This is the fixed lower half of a cushioned microplate holder, 400 a year. It stands in a robot position for 127.76 x 85.48 mm (±0.25). Measured from the centre of its underside, it holds four magnets, 6 mm across and 10 long, upright at ±45, ±37.8 with their tops at 14.1 mm, and four shoulder screws at ±58.3, ±31. Their 3.97 mm shoulders end at 10.1 mm, with a 1.5 mm neck and 4.5 mm of M3 thread below.

A 127.6 x 85.6 mm deck floats with its underside at 17.6 mm. It must be stopped at 14.6 mm under 100 N, and mustn't stick when wet. Pressed at an edge it tips about the far screws, and wells 49.5 and 31.5 mm off centre should still sink 2.5 mm. A knock puts 75 N sideways on a screw, up to 19.4 mm high. Four magnets sunk 0.1 mm into the deck's underside repel the base's, north facing north, and push them down with 9 N each. Spills, ethanol; 500 g at most.

The base has to locate screws and magnets from one face, so it is milled from 6061 plate with pads, registers and pockets in one set-up, then anodised. The outline is 127.6 x 85.6 mm with R3 corners.

The body is 14.2 mm thick and weighs about 415 g. Four pads, 5 x 5 x 0.4 mm, stop the deck at 14.6 mm. Their outer edges lie at 49.5 and 31.5 mm, under the corner wells, and their height gives the rim of a tipped deck room to go lower. Being small, they leave a liquid film little to hold; 100 N flat on one pad is only 4 MPa.

Each screw's shoulder stands in a 4 mm register, 4.1 mm deep, which keeps most of the side load off the thread. The magnet pockets are 6.2 mm wide for a glue line and 10.1 mm deep, so epoxy can fill the mouth flush. A 2.5 mm hole through each floor lets out air and glue, and takes a pin to push the magnet out.

The part in CadQuery (millimetres):

```python
"""Base."""

import cadquery as cq

LENGTH, WIDTH, CORNER_R = 127.6, 85.6, 3  # within the ANSI/SLAS 1 footprint, 127.76 x 85.48 +-0.25
BASE_H, DECK_H = 14.2, 7.5
STROKE = 3  # until the deck lands on four pads
PAD_W, PAD_H = 5, 0.4
PAD_X, PAD_Y = 49.5, 31.5
EDGE = 0.25  # broken edges
MAGNET_X, MAGNET_Y = 45, 37.8
MAGNET_D = 6
LOWER_H = 10
MAGNET_SINK = 0.1  # a pair stays 0.6 apart on the pads
POCKET_D, POCKET_MOUTH_D = MAGNET_D + 0.2, 6.9  # with the glue line; the epoxy fills the mouth flush, so that spills run off
POST_X, POST_Y = 58.3, 31
HEAD_H = 1.5
HEAD_SINK = 0.5
SHOULDER_L = 10
THREAD_D = 3
PITCH = 0.5
REGISTER_D, REGISTER_MOUTH_D = 4, 4.5  # +0.02 / 0: places the shoulder in the base and takes its side load
TAP_DEPTH, TAP_MOUTH_D, TAP_MOUTH_L = 7.5, 3.1, 0.5  # below the register's floor
FLANGE_H = 0.5
PAD_Z = BASE_H + PAD_H
DECK_Z = PAD_Z + STROKE  # the gap at the rim is wider than the stroke by the height of the pads
POCKET_DEPTH = MAGNET_SINK + LOWER_H
COUNTERBORE_DEPTH = STROKE + HEAD_SINK + HEAD_H + FLANGE_H
SEAT_L = DECK_H - COUNTERBORE_DEPTH
POST_Z = DECK_Z + SEAT_L + FLANGE_H - SHOULDER_L
REGISTER_DEPTH = BASE_H - POST_Z
THROUGH_D = THREAD_D - PITCH  # the tap drill, which also makes the vents
CORNERS = [(-1, -1), (1, -1), (1, 1), (-1, 1)]
MAGNETS = [(i * MAGNET_X, j * MAGNET_Y) for i, j in CORNERS]
POSTS = [(i * POST_X, j * POST_Y) for i, j in CORNERS]


base = (
    cq.Workplane("XY")
    .box(LENGTH, WIDTH, BASE_H, centered=(True, True, False))
    .edges("|Z")
    .fillet(CORNER_R)
    .faces("|Z")
    .edges()
    .chamfer(EDGE)
)
base = (
    base.copyWorkplane(cq.Workplane("XY", origin=(0, 0, BASE_H)))
    .rarray(2 * PAD_X - PAD_W, 2 * PAD_Y - PAD_W, 2, 2)
    .rect(PAD_W, PAD_W)
    .extrude(PAD_H)
)
base = (
    base.copyWorkplane(cq.Workplane("XY", origin=(0, 0, BASE_H)))
    .pushPoints(MAGNETS)
    .cskHole(POCKET_D, POCKET_MOUTH_D, 90, POCKET_DEPTH)
    .pushPoints(MAGNETS)
    .hole(THROUGH_D)  # lets out air and glue, and takes a pin to push the magnet out
    # register and M3 thread
    .pushPoints(POSTS)
    .cskHole(REGISTER_D, REGISTER_MOUTH_D, 90, REGISTER_DEPTH)
    .pushPoints(POSTS)
    .cboreHole(THREAD_D, TAP_MOUTH_D, REGISTER_DEPTH + TAP_MOUTH_L, REGISTER_DEPTH + TAP_DEPTH)
    .pushPoints(POSTS)
    .hole(THROUGH_D)
)
base = base.faces("<Z").edges(cq.selectors.RadiusNthSelector(0)).chamfer(EDGE)

result = base
```
